To lock a 36 mm anodised leg, a clamp pulls it sideways against two fixed rings, and this part does the pulling. It passes round the leg in a slot 13.8 mm high between the rings. Its ends join a stainless wedge-shaped block that is 13 mm high and lies from 20 to 30 mm from the leg's axis. The block narrows away from the leg from 22 to 13 mm, each side slanting at 24 degrees. A bolt pulls the block outward with up to 2.5 kN. When the bolt is slack the leg must slide freely, even with mud and brackish water in the clamp. The yearly quantity is 12,000.

Stainless steel 304 strip suits the wet and welds to the block. The strip is 13 mm wide, which leaves 0.8 mm in the slot, and 1.5 mm thick.

Its inner radius is 18.2 mm, 0.2 mm more than the leg's, so it lets go when slack. It wraps 228 degrees of the leg. From there each end runs straight for 23 mm, and about the last 9 mm lies along the block's slanted side, where it is welded.

The two ends share the pull: 2.5 kN / (2 x cos 24°) = 1.37 kN each. On 19.5 mm² that is 70 MPa, about a third of the yield strength of annealed 304.

At 12,000 a year the band is blanked from strip and wrapped on a multi-slide machine. Tumbling takes off the edges that would scratch the leg, and passivation follows welding.

CAD program (FreeCAD, mm):

```python
"""Band. Wraps the leg; its ends are welded to the draw block."""

import math

import FreeCAD as App
import Part
from FreeCAD import Vector

BAND_T, BAND_W, BAND_R, BAND_ANGLE, BAND_END = 1.5, 13, 18.2, 24, 23  # its ends close in at this angle

s, c = math.sin(math.radians(BAND_ANGLE)), math.cos(math.radians(BAND_ANGLE))
inner, outer = BAND_R, BAND_R + BAND_T

z = -BAND_W / 2
p1 = Vector(outer * s + BAND_END * c, outer * c - BAND_END * s, z)
p2 = Vector(outer * s, outer * c, z)
p3 = Vector(outer * s, -outer * c, z)
p4 = Vector(outer * s + BAND_END * c, -outer * c + BAND_END * s, z)
p5 = Vector(inner * s + BAND_END * c, -inner * c + BAND_END * s, z)
p6 = Vector(inner * s, -inner * c, z)
p7 = Vector(inner * s, inner * c, z)
p8 = Vector(inner * s + BAND_END * c, inner * c - BAND_END * s, z)

profile = Part.Wire([
    Part.LineSegment(p1, p2).toShape(),
    Part.Arc(p2, Vector(-outer, 0, z), p3).toShape(),
    Part.LineSegment(p3, p4).toShape(),
    Part.LineSegment(p4, p5).toShape(),
    Part.LineSegment(p5, p6).toShape(),
    Part.Arc(p6, Vector(-inner, 0, z), p7).toShape(),
    Part.LineSegment(p7, p8).toShape(),
    Part.LineSegment(p8, p1).toShape(),
])

result = Part.Face(profile).extrude(Vector(0, 0, BAND_W))
Part.show(result)
```
